A glass pump cylinder stands on a PTFE block, and this collar clamps it there. Heights count from the joint between them: the cylinder's flange is 36 mm across and 4 mm high, and above it the jacketed glass measures 33 mm; the block has an M38 x 1.5 outside thread from the joint down to -8.8 mm, and a spout's deck, which must slide in beneath the collar and be kept from lifting, has its top at -9 mm. A moving sleeve comes down to 13 mm. When the user pulls the pump hard against its stop, the glass is drawn upward with 150 N. Splashes of reagent, 121 °C steam; 10,000 pieces a year.

The collar has to press on the flange without harming the glass, so it is polypropylene. It is moulded with a 36.4 mm bore, the thread's minor diameter, and the M38 thread is then cut in its lowest 10 mm. The same bore clears the flange by 0.2 mm all round.

A ledge 2.5 mm thick rests on the flange. Its 33.4 mm hole passes the jacketed glass and leaves a ring 1.3 mm wide, or 142 mm². The 150 N pull is then about 1.1 MPa.

The lower edge stops 0.4 mm above the deck, so the deck slides under it and can hardly lift. The top ends at 10.6 mm, 2.4 mm below the sleeve's lowest place. Above the ledge the collar is open inside and leaves a rim just over 2 mm thick, which keeps the moulding's walls even.

CAD program (FreeCAD, mm):

```python
"""Collar. z = 0 is its lower edge, 8.6 mm below the joint between cylinder and block."""

from math import radians, tan
import FreeCAD as App
import Part
from FreeCAD import Vector

PLAY = 0.2
NUT_H = 32.5
NUT_LIP = 4
BLOCK_D = 38
BLOCK_H = 60.5
FLANGE_H = 4
BLOCK_Z = NUT_H - NUT_LIP - FLANGE_H
DECK_Z = 76
JACKET_D = 33
FOOT_H = 4
GLASS_Z = BLOCK_Z + BLOCK_H
COLLAR_Z, COLLAR_D, COLLAR_H = DECK_Z + 2 * PLAY, 42.8, 19.2
COLLAR_BORE, COLLAR_THREAD, LEDGE_T = 36.4, 10, 2.5


ledge, bore, rim = GLASS_Z + FOOT_H - COLLAR_Z, JACKET_D / 2 + PLAY, COLLAR_D / 2 - 2.4
top = COLLAR_D / 2 - COLLAR_H * tan(radians(0.7))

points = [Vector(x, 0, z) for x, z in [
    (BLOCK_D / 2, 0), (BLOCK_D / 2, COLLAR_THREAD), (COLLAR_BORE / 2, COLLAR_THREAD), (COLLAR_BORE / 2, ledge),
    (bore, ledge), (bore, ledge + LEDGE_T), (rim - 0.1, ledge + LEDGE_T), (rim, COLLAR_H),
    (top, COLLAR_H), (COLLAR_D / 2, 0),
]]
profile = Part.Face(Part.makePolygon(points + points[:1]))
collar = profile.revolve(Vector(0, 0, 0), Vector(0, 0, 1), 360)

rounded = (
    top,  # outer top edge
    rim - 0.1,  # corner between the ledge and the rim
)
edges = [
    e for e in collar.Edges
    if isinstance(e.Curve, Part.Circle) and any(abs(e.Curve.Radius - r) < 0.01 for r in rounded)
]
result = collar.makeFillet(0.8, edges)
Part.show(result)
```
